- Covers the computer on a walking robot's deck and carries a scanner turret, whose turning head weighs about 0.5 kg.
- Origin: robot centre, on the deck; x forward, y left, mm.
- Free deck: x −72 to 48, y ±71; behind it, only the room above z = 10 is free. M3 screws come up at (−63 and 14, ±61).
- Computer: x −66.3 to 35.3, y ±51, top at z = 29.2. Its cooler blows rearward, 50 wide about y = 5, z 2 to 12.
- Rear sockets: network and USB about (y 0, z 21.5), supply (34, 19). Front: USB about (0, 21.5).
- The turret's base lies at z = 36, back to x = −64 and out to y = ±44, with M3 screws at (−56, ±35) and (30, ±34). Its motor hangs to z = 18 at (−26, 0); wires and a plug hang within x ±25, y −40 to 13.
- Also needed: a main switch reached from above, an aerial socket, a 6 mm turret cable whose plugs need 14.
- Two leads run forward to the hub, a circuit board ahead of the computer and below the deck: the computer's, 3.5 mm, already plugged in when the cover comes down, and the main switch's, 4 mm.
- Outdoors, dry. 5 a year.

The roof height is given by the turret, and the length by the computer. The shell runs from x = −72 to 42 with 3 mm walls. It is 140 mm wide at the deck and 114 mm at the roof. I print it in ASA, upside down on its roof; the sloping shoulders, near 45°, then rise without support.

The roof has two overlapping windows for the hanging motor, wires and plug. The turret's screws stay in solid roof outside them.

The turret leaves only narrow edges of the roof free, so the main switch goes into a small box that overhangs the rear wall, open below.

Hot air must not return to the computer. A collar reaches to 0.5 mm from the cooler's fins, and six slots, 7 × 8.5 mm, lead straight out. The fins stand 2 mm above the deck, so the collar has a sill along the deck, 2 mm high and as deep as the collar. Without it, hot air could return under the cooler to its inlet through a slit of 50 × 2 mm, more than a quarter of the slots' area. Above the slots are openings for the sockets, a 14 mm hole for the turret cable and a 6.5 mm hole for the aerial.

Four bosses run up to the sloping shoulders and hold M3 inserts for the deck's screws.

CAD program (FreeCAD, mm):

```python
"""Lower housing. Here z = 0 lies 17 mm below the top of the deck; x and y count from the robot's centre, but in ROOF_WINDOWS and TURRET_SCREWS from the turret's axis."""

import math
import FreeCAD as App
import Part
from FreeCAD import Vector

SMALL_FLANGE = 30  # Dynamixel MX-28
CLEAR = {1.6: 1.8, 2: 2.2, 2.5: 2.7, 3: 3.4}  # clearance holes
INSERT_D = 4
INSERT_HOLE = 7
PLATE_T, DECK = 2, SMALL_FLANGE / 2 + 2
HIGH_POST = 14
COMPUTER_Z = DECK - PLATE_T + HIGH_POST
COOLER_Y = 5
COOLER_W = 50
COOLER_H = 10
JACK_AT = (34, 36)
ETHERNET_Y = 8.5
REAR_USB_Y = -8
WALL = 3
HOUSE_REAR, HOUSE_FRONT, HOUSE_W, ROOF = -72, 42, 114, 53
POD_W, POD_FRONT, POD_SHOULDER = 140, 35, 39
HOUSE_SCREWS = [(x, side * 61) for x in (-63, 14) for side in (1, -1)]
PORT_WINDOW, REAR_WINDOW = (36, 22, 37), (34, 16, 38.5)  # width, height, middle
VENTS, VENT, VENT_Z, DUCT_L = 6, (7, 8.5), 23.5, 2.2  # the cooler blows straight out through a collar
RED_GROMMET_HOLE, RED_GROMMET_AT, LEAD_HOLE = 8, (-35, 24), (-36, 45)
RED_NOTCH = 4.5  # from the grommet's hole to the rim: the housing comes down over the hub's lead
GROMMET_AT, GROMMET_HOLE = (-41, 38), 14  # the turret cable's inner plugs pass the hole, and a split grommet closes round it
ROOF_WINDOWS = [((-17, 0), (76, 52)), ((-10.5, -25), (49, 31))]  # under the turret's motor and slip ring, and under its coupling: middle and size
SWITCH_AT, SWITCH_BOX, SWITCH_LEAD_Z = (-88, -24), (26, 15, 21), 37  # behind the turret, clear of its plug and of the turning head's sweep
ANTENNA_AT = (24, 43)
TURRET_X = 10
TURRET_SCREWS = [(x, side * y) for x, y in ((-66, 35), (20, 34)) for side in (1, -1)]


def mirrored(half):
    return [*half, *[(-u, v) for u, v in reversed(half)]]


def prism(points, direction):
    return Part.Face(Part.makePolygon([*points, points[0]])).extrude(direction)


def house_body(inset):
    """The housing's outside, or with an inset its room."""
    slope = inset * (math.sqrt(2) - 1)
    section = mirrored([(POD_W / 2 - inset, DECK), (POD_W / 2 - inset, POD_SHOULDER - slope), (HOUSE_W / 2 - slope, ROOF - inset)])
    body = prism([Vector(HOUSE_REAR + inset, y, z) for y, z in section], Vector(HOUSE_FRONT - HOUSE_REAR - 2 * inset, 0, 0))
    nose = POD_FRONT - (POD_W - HOUSE_W) / 2
    half = [(HOUSE_REAR - 1, POD_W / 2 + 1), (nose - 1 - inset - slope, POD_W / 2 + 1), (POD_FRONT - slope, HOUSE_W / 2 - inset), (HOUSE_FRONT - inset - 2 + slope, HOUSE_W / 2 - inset), (HOUSE_FRONT + 1 - inset, HOUSE_W / 2 - 3 - inset + slope)]
    plan = [(x, -y) for x, y in half] + half[::-1]
    return body.common(prism([Vector(x, y, DECK) for x, y in plan], Vector(0, 0, ROOF)))


def rounded_box(length, width, height, radius):
    """A box round the z axis, standing on z = 0, with its upright edges rounded."""
    box = Part.makeBox(length, width, height, Vector(-length / 2, -width / 2, 0))
    return box.makeFillet(radius, [e for e in box.Edges if abs(e.CenterOfMass.z - height / 2) < 1e-6])


def wall_window(x, y, z, width, height, radius):
    """A rounded window through a wall that begins at x."""
    place = App.Placement(Vector(x, y, z), App.Rotation(Vector(1, 1, 1), 120))  # x to y, y to z, z to x
    return rounded_box(width, height, WALL, radius).transformed(place.toMatrix())


def wall_hole(x, at, radius):
    return Part.makeCylinder(radius, WALL, Vector(x, *at), Vector(1, 0, 0))


REAR_WALL, FRONT_WALL = HOUSE_REAR, HOUSE_FRONT - WALL

outside = house_body(0)
housing = outside.cut(house_body(WALL))

# screw bosses, up to the sloping wall
for x, y in HOUSE_SCREWS:
    boss = rounded_box(10, 12, ROOF - DECK, 3).translated(Vector(x, y + math.copysign(1.5, y), DECK))
    housing = housing.fuse(boss.common(outside))
housing = housing.removeSplitter()
housing = housing.cut([Part.makeCylinder(INSERT_D / 2, INSERT_HOLE, Vector(x, y, DECK)) for x, y in HOUSE_SCREWS])

# the main switch's box, open below
length, width, height = SWITCH_BOX
switch_box = rounded_box(2 * length, width, height, 4).translated(Vector(HOUSE_REAR, SWITCH_AT[1], ROOF - height))
switch_box = switch_box.cut(Part.makeBox(length, width, height, Vector(HOUSE_REAR, SWITCH_AT[1] - width / 2, ROOF - height)))
housing = housing.fuse(switch_box).removeSplitter()
housing = housing.cut(Part.makeBox(length - WALL, width - 2 * WALL, height, Vector(HOUSE_REAR - length + WALL, SWITCH_AT[1] - width / 2 + WALL, ROOF - WALL - height)))

# collar up to the cooler's fins
collar = Part.makeBox(DUCT_L, COOLER_W + 4, COMPUTER_Z + 1 - DECK, Vector(REAR_WALL + WALL, COOLER_Y - COOLER_W / 2 - 2, DECK))
# a sill stays between the deck and the fins' underside
collar = collar.cut(Part.makeBox(DUCT_L, COOLER_W, COOLER_H - 1, Vector(REAR_WALL + WALL, COOLER_Y - COOLER_W / 2, COMPUTER_Z - COOLER_H)))
housing = housing.fuse(collar).removeSplitter()

# roof
openings = [rounded_box(*size, WALL, 6).translated(Vector(TURRET_X + x, y, ROOF - WALL)) for (x, y), size in ROOF_WINDOWS]
openings += [Part.makeCylinder(CLEAR[3] / 2, WALL, Vector(TURRET_X + x, y, ROOF - WALL)) for x, y in TURRET_SCREWS]
openings.append(Part.makeCylinder(3.1, WALL, Vector(*SWITCH_AT, ROOF - WALL)))
housing = housing.cut(openings)

# front wall
housing = housing.cut([
    wall_window(FRONT_WALL, 0, PORT_WINDOW[2], *PORT_WINDOW[:2], 6),
    wall_hole(FRONT_WALL, RED_GROMMET_AT, RED_GROMMET_HOLE / 2),
    Part.makeBox(WALL, RED_NOTCH, RED_GROMMET_AT[1] - DECK, Vector(FRONT_WALL, RED_GROMMET_AT[0] - RED_NOTCH / 2, DECK)),
    wall_hole(FRONT_WALL, LEAD_HOLE, 3),
])

# rear wall
openings = [
    wall_hole(REAR_WALL, ANTENNA_AT, 3.25),  # RP-SMA bulkhead
    wall_hole(REAR_WALL, GROMMET_AT, GROMMET_HOLE / 2),
    wall_hole(REAR_WALL, JACK_AT, 5.75),
    wall_hole(REAR_WALL, (SWITCH_AT[1], SWITCH_LEAD_Z), 3),
    wall_window(REAR_WALL, (ETHERNET_Y + REAR_USB_Y) / 2, REAR_WINDOW[2], *REAR_WINDOW[:2], 1.5),
]
pitch = (COOLER_W - VENT[0]) / (VENTS - 1)
for i in range(VENTS):
    openings.append(wall_window(REAR_WALL, COOLER_Y + (i - (VENTS - 1) / 2) * pitch, VENT_Z, *VENT, 1))
housing = housing.cut(openings)

result = housing.removeSplitter()
Part.show(result)
```
